This is the turning floor of a dome camera, 150 a year. Heights are from the tilt axis, radii from the pan axis. It hangs from a spindle whose flange, 32 mm across with three M3 threads on a 25.5 mm circle, rests on it at 64 mm. A NEMA 8 motor, with 15 mm pilot and M2 screws on a 16 mm square, hangs under it, 44.06 mm from the pan axis; that distance sets a gear mesh. Two side walls, 2 mm thick, hang below it from 27 mm either side, with tabs 20 mm wide and screws at 31.5 by 30 mm. Between them tilts the head, a slice 52 mm wide of a ball of 58.7 mm radius. A 110 mm circuit board sits at 84 mm on points 27 by 40 mm out, with leads to below and six that reach it down through the hollow spindle. An outer cover, 61.5 mm in radius, meets it at 53.5 mm with four screws at 55.5 mm radius. The cover's slot for the head is 54 mm wide, and its crown arches from 37 up to 46 mm, front and rear. A fixed rim of 63.9 mm radius, 2 mm thick, ends at 64.9 mm. Keep dust out; about 0.5 kg hangs from it.

So many neighbours meet here, at so many levels, that a printed part saves several pieces. I sinter it from PA12, then bore the spindle's seat and the motor's pilot seat in one set-up, because print accuracy would not hold the 44.06 mm between them. White paint follows, with the seats masked.

The floor is 3 mm thick. A collar 3 mm high surrounds the flange and centres it. Four posts carry the board at 84 mm, and four bosses reach down to the cover. Round holes of 11 mm pass the leads with their plugs on. Those from the spindle lie in one long slot, within the floor's thickness, because only 2.3 mm is left between floor and head.

Narrow gaps keep out grit coarser than 1 mm. Sand and fine dust still drift through them, so that need is met only in part, and the gears are to be blown clean at each service. At the edge, the floor's rim runs 0.9 mm below the fixed rim, and a low wall stands 1.8 mm up inside it. Over the head, two curved brows, 1.6 mm thick, close the opening front and rear and follow the ball at 0.8 mm, so nothing rubs. The head's flat sides leave 1 mm to each side wall.

The model, in CadQuery:

```python
"""Pan platform. The turning floor of the camera, with its visible rim. The seats of the spindle's flange and the pan motor's pilot fix the gears' centres."""

import math
import cadquery as cq

M3_CLEAR = 3.4
BREAK, PRINT_PLAY = 0.3, 0.6
SLIP = 0.04  # added to the motor's pilot seat, so that the pilot pushes in
BALL_R, YOKE_TOP_R, YOKE_TOP, YOKE_WALL = 59.5, 61.5, 53.5, 1.8
SLOT_HALF, SLOT_CORNER, SLOT_CROWN = 27, 37, 46
PLATFORM_R, PLATFORM_UNDER, PLATFORM_TOP = 63.7, 61, 64
HEAD_R = 58.7
BROW_GAP, BROW_WALL, BROW_REACH = 0.8, 1.6, 30  # the brows follow the head inward to this far from its top
MODULE = 0.8
RING_TEETH = 88
PINION_TEETH = 22
MESH_PLAY = 0.06  # on the centres, for the play of the two pilots and the fixed gear's run-out; it adds 0.04 of backlash to the 0.08 cut into the gears' teeth
CENTRES = MODULE * (RING_TEETH + PINION_TEETH) / 2 + MESH_PLAY
SPINDLE_FLANGE = (32, 5)
SPINDLE_BORE = 14
SPINDLE_PCD = 25.5
SPINDLE_COLLAR = (36, 3)
PLUG_WAY = 11  # passes a six-way JST GH plug
CAMERA_BOARD_Z = 84
BOARD_POSTS = [(x, y) for x in (-27, 27) for y in (-40, 40)]
CAMERA_PLUGS = {"slip ring": (0, -46), "pan motor": (-41, -22), "tilt motor": (43, 16), "tilt home": (43, -16), "pan home": (0, 46), "zoom": (-41, 22)}
COVER_SCREW_R, COVER_SEAT = 55.5, 56.3
CHEEK, CHEEK_TAB, CHEEK_SCREW = 2, 20, (31.5, 30)
NEMA8_HOLES = 16
NEMA8_PILOT = 15
PILOT_29 = 2.4
SIDES = (-1, 1)


def polar(radius, angle):
    return radius * math.cos(math.radians(angle)), radius * math.sin(math.radians(angle))


def circle_of(diameter, count, start=0):
    return [polar(diameter / 2, start + 360 * k / count) for k in range(count)]


def half_section(points):
    """A turned piece's half section, from (radius, height) corners."""
    return cq.Workplane("XZ").polyline(points).close()


COVER_SCREWS, SPINDLE_SCREWS = circle_of(2 * COVER_SCREW_R, 4, 45), circle_of(SPINDLE_PCD, 3, 90)
PAN_MOTOR_SCREWS = [(x * NEMA8_HOLES / 2 - CENTRES, y * NEMA8_HOLES / 2) for x in SIDES for y in SIDES]
CHEEK_SCREWS = [(x * CHEEK_SCREW[0], y * CHEEK_SCREW[1]) for x in SIDES for y in SIDES]
PAN_MOTOR_SEAT = NEMA8_PILOT + SLIP


def yoke_section(inset, top):
    """Half the section of the yoke's slightly tapered drum."""
    return half_section([(0, 0), (BALL_R - inset, 0),
                         (BALL_R - inset + (YOKE_TOP_R - BALL_R) * top / YOKE_TOP, top), (0, top)])


def slot_outline(rise=0):
    """The head's slot in the yoke, with its arched crown."""
    corner = SLOT_CORNER + rise
    return (
        cq.Workplane("XZ")
        .moveTo(-SLOT_HALF, -2 * BALL_R)
        .lineTo(SLOT_HALF, -2 * BALL_R)
        .lineTo(SLOT_HALF, corner)
        .threePointArc((0, SLOT_CROWN + rise), (-SLOT_HALF, corner))
        .close()
    )


def over_head(inset=0):
    """The room between the cheeks, from the slot's crown and the head up to the platform."""
    head = cq.Workplane("XY").sphere(HEAD_R + BROW_GAP + inset).rotate((0, 0, 0), (0, 1, 0), 90)
    return (
        yoke_section(YOKE_WALL + PRINT_PLAY + inset, PLATFORM_UNDER)
        .revolve(360, (0, 0, 0), (0, 1, 0))
        .intersect(cq.Workplane("XY").box(2 * SLOT_HALF - PRINT_PLAY, 4 * BALL_R, 4 * BALL_R))
        .cut(slot_outline(inset).extrude(2 * BALL_R, both=True))
        .cut(head)
    )


def brows():
    """Shut the slot over the head, front and rear: each runs in from the crown, and follows the head as a gap seal."""
    return (
        over_head()
        .cut(over_head(BROW_WALL))
        .cut(cq.Workplane("XY").box(4 * BALL_R, 2 * BROW_REACH, 4 * BALL_R))
    )


def level(z):
    return cq.Workplane("XY", origin=(0, 0, z))


flange_r, collar_r, collar_top = SPINDLE_FLANGE[0] / 2, SPINDLE_COLLAR[0] / 2, PLATFORM_TOP + SPINDLE_COLLAR[1]
platform = (
    half_section([(0, PLATFORM_UNDER), (YOKE_TOP_R - 2.5, PLATFORM_UNDER), (YOKE_TOP_R - 2.5, YOKE_TOP), (YOKE_TOP_R - 0.2, YOKE_TOP),
                  (YOKE_TOP_R + 0.3, YOKE_TOP + 0.5),
                  (PLATFORM_R, PLATFORM_TOP), (PLATFORM_R - 2.6, PLATFORM_TOP), (PLATFORM_R - 2.6, PLATFORM_TOP + 1.8),
                  (PLATFORM_R - 4, PLATFORM_TOP + 1.8),
                  (PLATFORM_R - 4, PLATFORM_TOP), (collar_r, PLATFORM_TOP), (collar_r, collar_top), (flange_r + 0.5, collar_top),
                  (flange_r, collar_top - 0.5), (flange_r, PLATFORM_TOP), (0, PLATFORM_TOP)])
    .revolve(360, (0, 0, 0), (0, 1, 0))
    .union(brows())
)

# Posts for the board, and bosses for the cover's screws
platform = (
    platform
    .union(level(PLATFORM_TOP).pushPoints(BOARD_POSTS).circle(3.5).extrude(CAMERA_BOARD_Z - PLATFORM_TOP))
    .union(level(YOKE_TOP).pushPoints(COVER_SCREWS).circle(4.5).extrude(PLATFORM_UNDER - YOKE_TOP))
    .copyWorkplane(level(CAMERA_BOARD_Z))
    .pushPoints(BOARD_POSTS)
    .hole(PILOT_29, 10)
    .copyWorkplane(level(PLATFORM_TOP))
    .pushPoints(COVER_SCREWS)
    .cboreHole(3.2, 6.2, PLATFORM_TOP - COVER_SEAT, PLATFORM_TOP - YOKE_TOP)
)

# Spindle, cheeks, pan motor and cable ways
through = collar_top - PLATFORM_UNDER
platform = (
    platform
    .cut(level(PLATFORM_UNDER).center(0, -18).slot2D(50, 7, 90).extrude(through))
    .cut(
        level(PLATFORM_UNDER)
        .pushPoints([(x * (SLOT_HALF + CHEEK / 2), 0) for x in SIDES])
        .rect(CHEEK + PRINT_PLAY, CHEEK_TAB + PRINT_PLAY)
        .extrude(through)
    )
)
for places, diameter in (([(0, 0)], SPINDLE_BORE), (SPINDLE_SCREWS, M3_CLEAR), (CHEEK_SCREWS, M3_CLEAR), (PAN_MOTOR_SCREWS, 2.4),
                         ([at for name, at in CAMERA_PLUGS.items() if name != "pan home"], PLUG_WAY)):
    platform = platform.cut(level(PLATFORM_UNDER).pushPoints(places).circle(diameter / 2).extrude(through))

motor_face = cq.Plane(origin=(-CENTRES, 0, PLATFORM_UNDER), xDir=(1, 0, 0), normal=(0, 0, -1))
platform = (
    platform
    .copyWorkplane(cq.Workplane(motor_face))
    .pushPoints([(0, 0)])
    .cskHole(PAN_MOTOR_SEAT, PAN_MOTOR_SEAT + 2 * BREAK, 90, PLATFORM_TOP - PLATFORM_UNDER)
)

result = platform
```
